The tube is the barrel of an air cylinder that is replaced whole when it wears out.

Datum: the shoulder of either head; the two shoulders are 124.46 mm apart.
- Each head reaches 6 mm in. From its shoulder come a groove of 30.35 mm diameter, 1.5 mm wide, a ramp to 31.7 mm at 2.2 mm, and an O-ring from 3.1 to 5.1 mm.
- The heads' outside is 33.34 mm, and the barrel should not stand out beyond it.
- Bore 31.75 mm, smooth enough for a rubber piston ring that travels 488 km a year.
- The piston ring and the O-rings are pushed in from the ends and must not be cut.
- 6.9 bar inside, which pulls the heads apart with 546 N.
- A switch clamped outside must be able to sense a magnet in the piston.
- Filtered air, indoors. 500 a year.

The magnet rules out ordinary steel, and a smooth bore is costly to make but can be bought. Drawn 304 tube, polished inside as sold, answers both and doesn't rust. It only has to be faced to length and chamfered.

A wall of 0.79 mm takes the bore out to the heads' 33.34 mm. Pressure stresses it to 14 MPa round the hoop (0.69 × 15.9 / 0.79), and the 546 N pull to 7 MPa along it, so strength is no issue. The wall is also thin enough to form.

Since the cylinder is never opened, each end is rolled inward by 0.7 mm into the head's groove at assembly, which needs no screws or tie rods. The rolled part ends at the ramp, before the O-ring, so the sealing bore stays round. A lead-in of about 20 degrees, cut 0.45 mm deep before rolling, lets the rubber rings enter without being cut.

CAD program (OpenSCAD, mm):

```openscad
// Cylinder tube. With both ends rolled into the heads.

$fn = 96;

INCH = 25.4;
TUBE_D = 21 / 16 * INCH;
OVERHANG = 6 * INCH;
TUBE_WALL = INCH / 32;  // drawn cylinder tube, polished inside as sold
BORE = TUBE_D - 2 * TUBE_WALL;
FRONT_HEAD_L = 0.80 * INCH;  // what stands outside the tube
REAR_HEAD_L = 0.30 * INCH;
TUBE_L = OVERHANG - FRONT_HEAD_L - REAR_HEAD_L;
TUBE_LEAD = 0.45;  // 20 degree lead-in for the piston seal and the O-rings
TUBE_LEAD_L = 1.2;
ROLL_DEPTH = 0.7;  // the groove that each end of the tube is rolled into
ROLL_FLAT = 1.5;

// The section that a round piece is revolved from; points are [diameter, z].
module half_section(points) {
    polygon([for (p = points) [p[0] / 2, p[1]]]);
}

// The tube's wall, with both ends rolled in by so much.
module tube_section(rolled) {
    end = [
        // inside, from the bore out to the end
        [BORE, ROLL_FLAT + rolled],
        [BORE - 2 * rolled, ROLL_FLAT],
        [BORE - 2 * rolled, TUBE_LEAD_L],
        [BORE + 2 * (TUBE_LEAD - rolled), 0],
        // outside, from the end back to the full diameter
        [TUBE_D - 2 * rolled, 0],
        [TUBE_D - 2 * rolled, ROLL_FLAT],
        [TUBE_D, ROLL_FLAT + rolled]
    ];
    half_section(concat(
        end,
        [for (i = [len(end) - 1 : -1 : 0]) [end[i][0], TUBE_L - end[i][1]]]
    ));
}

rotate_extrude()
    tube_section(ROLL_DEPTH);
```
